Please design the hub of a pool robot's free-running tail wheel. Datum: the middle of the wheel on its axis, mm.

It turns on a fixed stainless axle, 8 across, in a housing 77.4 wide at the axle. A soft tread, 72 wide and 98 across, is stretched onto it. The tread's bore is 47.4 at one end and 45.9 at the other. It has six keyways, 60° apart, 1.65 deep, 3.7 wide at the large end and 2.2 at the small one. An inner groove, 48.9 across at its deepest, lies 3 from the large end.

The worst load is the whole machine, 71 N, when it is set down tail first. In use the wheel turns at about 40 rpm in chlorinated water with fine sand, and nobody will grease it. Yearly need: 20,000.

Water is the only lubricant, so I want a plastic that runs on wet steel and ignores chlorine. PP does both, and no separate bush is needed. The hub is injection moulded, and the mould's two halves leave a 2.6 mm web in the middle. Outside the web it is only a drum and a tube, with walls of about 2 to 3 mm.

The bore is 8.2 in the middle and opens toward both ends, because each half's pin needs draft. The end bosses stand 1.6 proud of the drum, so the hub is 75.2 long. That leaves about 1 mm a side in the housing, and only the small bosses can rub.

The drum runs from 48 to 46.5, which stretches the tread by 0.3 in radius. Six keys carry the turning force. A bead near the large end sits in the tread's groove, so the tread can't creep down the taper.

The model, in CadQuery:

```python
"""Tail hub."""

from math import radians, tan
import cadquery as cq

draft = 0.6
rear_w = 72
rear_hub_r = 24
rear_axle_d = 8
half = rear_w / 2


def spun(profile):
    """The (radius, height) outline, revolved about z."""
    return cq.Workplane("XZ").polyline(profile).close().revolve(360, (0, 0, 0), (0, 1, 0))


def rear_key():
    """A key along the drum; it narrows toward the top by the draft a side."""
    x0, x1, width = rear_hub_r - 2.5, rear_hub_r + 1.3, 3.6
    inset = rear_w * tan(radians(draft))
    return (
        cq.Workplane("XY", origin=((x0 + x1) / 2, 0, -half))
        .rect(x1 - x0, width)
        .workplane(offset=rear_w)
        .rect(x1 - x0 - 2 * inset, width - 2 * inset)
        .loft(ruled=True)
    )


def rear_drum():
    return spun([(0, -half), (rear_hub_r, -half), (rear_hub_r - 0.75, half), (0, half)])


bead_z = 3 - rear_w / 2


def rear_bead():
    """The tread is stretched over it, and can't walk off the hub's taper."""
    return spun([(rear_hub_r - 1, bead_z - 1), (rear_hub_r - 0.1, bead_z - 1), (rear_hub_r + 0.45, bead_z), (rear_hub_r - 0.1, bead_z + 2), (rear_hub_r - 1, bead_z + 2)])


hub = rear_drum().union(rear_bead())
for k in range(6):
    hub = hub.union(rear_key().rotate((0, 0, 0), (0, 0, 1), 15 + 60 * k))

pocket = spun([(7.2, 1.3), (rear_hub_r - 3, 1.3), (rear_hub_r - 2.6, half), (6.8, half)])
boss = spun([(0, half), (6.8, half), (6.5, half + 1.6), (0, half + 1.6)])
bore = spun([(0, 0), ((rear_axle_d + 0.2) / 2, 0), ((rear_axle_d + 0.9) / 2, half + 2), (0, half + 2)])

hub = hub.cut(pocket).cut(pocket.mirror("XY"))
hub = hub.union(boss).union(boss.mirror("XY"))
hub = hub.cut(bore).cut(bore.mirror("XY"))

result = hub
```
